One side of a drone's tilting camera ball runs in a 688 bearing (8 x 16 x 5 mm), and the camera's three 1.2 mm wires must leave through the same axis. Counted from the bearing's outer face towards the ball, the ball's printed boss begins at 5 mm, has an 8.4 mm bore and ends at 14 mm; outside the bearing, the cup that holds it leaves an opening of 14 mm. The pivot has to go in from outside after the ball is in place, it carries half of a 0.15 kg ball through about 90° of tilt, and 20 a year are enough.

It needs to be a hollow stub that grips the bearing's inner ring and reaches into the boss. I turn it from 6061 bar in one chucking, so that shaft, head and bore run true to each other.

The shaft is 8.006 mm across, a light press in the ring. It is 14 mm long: 5 mm in the bearing and 9 mm in the boss, where the 0.2 mm gap all round takes adhesive and forgives the printed bore. A 0.5 mm chamfer leads it in.

A head of 10.5 mm, 2 mm thick, stops against the inner ring. It passes the cup's 14 mm opening with 1.75 mm to spare all round, so it turns free. The 5 mm bore leaves a 1.5 mm wall, ample for less than 1 N at rest, and lets a bundle of three wires, about 2.6 mm across, twist without rubbing hard inside it. Sharp ends would chafe the wires as the ball tilts, so both edges of the bore have a 0.5 mm radius, polished smooth; the one at the head is done after parting off. At the other end, 0.5 mm of flat face remains between the radius and the chamfer.

CAD program (FreeCAD, mm):

```python
"""Camera pivot."""

import FreeCAD as App
import Part
from FreeCAD import Vector

LEAD_IN = 0.5
BEARING = (8, 16, 5)
PIVOT_SHAFT, PIVOT_BORE, PIVOT_L, PIVOT_HEAD = BEARING[0] + 0.006, 5, 14, (10.5, 2)
BORE_ROUND = 0.5  # at both ends of the bore, polished, to spare the wires


def turned(*profile):
    """A solid of revolution about Z from its (radius, z) corners."""
    points = [Vector(x, 0, z) for x, z in profile]
    face = Part.Face(Part.makePolygon(points + points[:1]))
    return face.revolve(Vector(0, 0, 0), Vector(0, 0, 1), 360)


r, bore, head = PIVOT_SHAFT / 2, PIVOT_BORE / 2, PIVOT_HEAD[0] / 2

pivot = turned((bore, -PIVOT_HEAD[1]), (head, -PIVOT_HEAD[1]), (head, 0), (r, 0), (r, PIVOT_L - LEAD_IN), (r - LEAD_IN, PIVOT_L), (bore, PIVOT_L))
pivot = pivot.makeFillet(BORE_ROUND, [e for e in pivot.Edges if isinstance(e.Curve, Part.Circle) and abs(e.Curve.Radius - bore) < 0.01])

result = pivot
Part.show(result)
```
